A hand-wound carriage that holds a machine's overhanging head runs up and down on two upright rods, and this is one of them; 40 are needed a year. Its foot has a bore of 30.03 mm, 41 mm deep, and it hangs from a plate whose underside is 925 mm above the mouth of that bore and has a round socket 30.05 mm wide and 4 mm deep, from which a 13.5 mm hole runs on up through the remaining 11 mm of plate, with access from above. Two self-aligning ball bushes of 30 mm bore, with centres 152 mm apart, roll along it over 650 mm and press on it in opposite directions with up to 4.1 kN each, a moment of 620 N m, in a dusty hall and for about 65 km of travel.

Balls rolling under 4.1 kN need a hard, true surface, so I cut the rod from hardened and ground 30 mm shaft and leave the running surface as bought.

Strength is no problem. If the whole 620 N m fell on one section, the stress would be 620,000 / (π x 30³ / 32) = 234 MPa. Stiffness is the weaker side, since a 925 mm span bends visibly under this moment; the self-aligning bushes allow for the slope.

The length is 969 mm: 4 in the upper socket, 925 free and 40 in the foot. That leaves 1 mm under the rod, so it hangs from the top plate and does not jam on the floor of the bore.

Only the upper end is tapped, M12 and 24 mm deep, in the soft core. The foot's deep bore holds the lower end sideways, so it needs no thread. Both ends have a 0.3 mm chamfer.

CAD program (FreeCAD, mm):

```python
"""Lift rod, upright; the origin is the middle of its lower end, 40 mm below the mouth of the foot's bore."""

import FreeCAD as App
import Part
from FreeCAD import Vector

PITCH = {3: 0.5, 4: 0.7, 5: 0.8, 6: 1, 8: 1.25, 10: 1.5, 12: 1.75}
TOP_Z = 1760
ROD_D = 30
FOOT_TOP = 848
TOP_SEAT = 4
FOOT_SEAT = 41
FOOT_NOTCH = 13
LIFT_ROD_BOTTOM = FOOT_TOP - FOOT_NOTCH - FOOT_SEAT + 1  # the rods hang from the top plate; the deep, pinned feet hold them upright
LIFT_ROD_L = TOP_Z + TOP_SEAT - LIFT_ROD_BOTTOM
Z = Vector(0, 0, 1)
O = Vector(0, 0, 0)


def drill(shape, point, way, d, depth):
    return shape.cut(Part.makeCylinder(d / 2, depth, point, way))


def tap(shape, point, way, m, depth):
    """A blind thread, with its core hole three pitches deeper."""
    shape = drill(shape, point, way, m - PITCH[m], depth + 3 * PITCH[m])
    return drill(shape, point, way, m, depth)


d = ROD_D
length = LIFT_ROD_L
m = 12
depth = 24
both_ends = False

rod = Part.makeCylinder(d / 2, length)
rod = rod.makeChamfer(0.3, [e for e in rod.Edges if isinstance(e.Curve, Part.Circle)])
rod = tap(rod, Vector(0, 0, length), Z * -1, m, depth)
if both_ends:
    rod = tap(rod, O, Z, m, depth)

result = rod.removeSplitter()
Part.show(result)
```
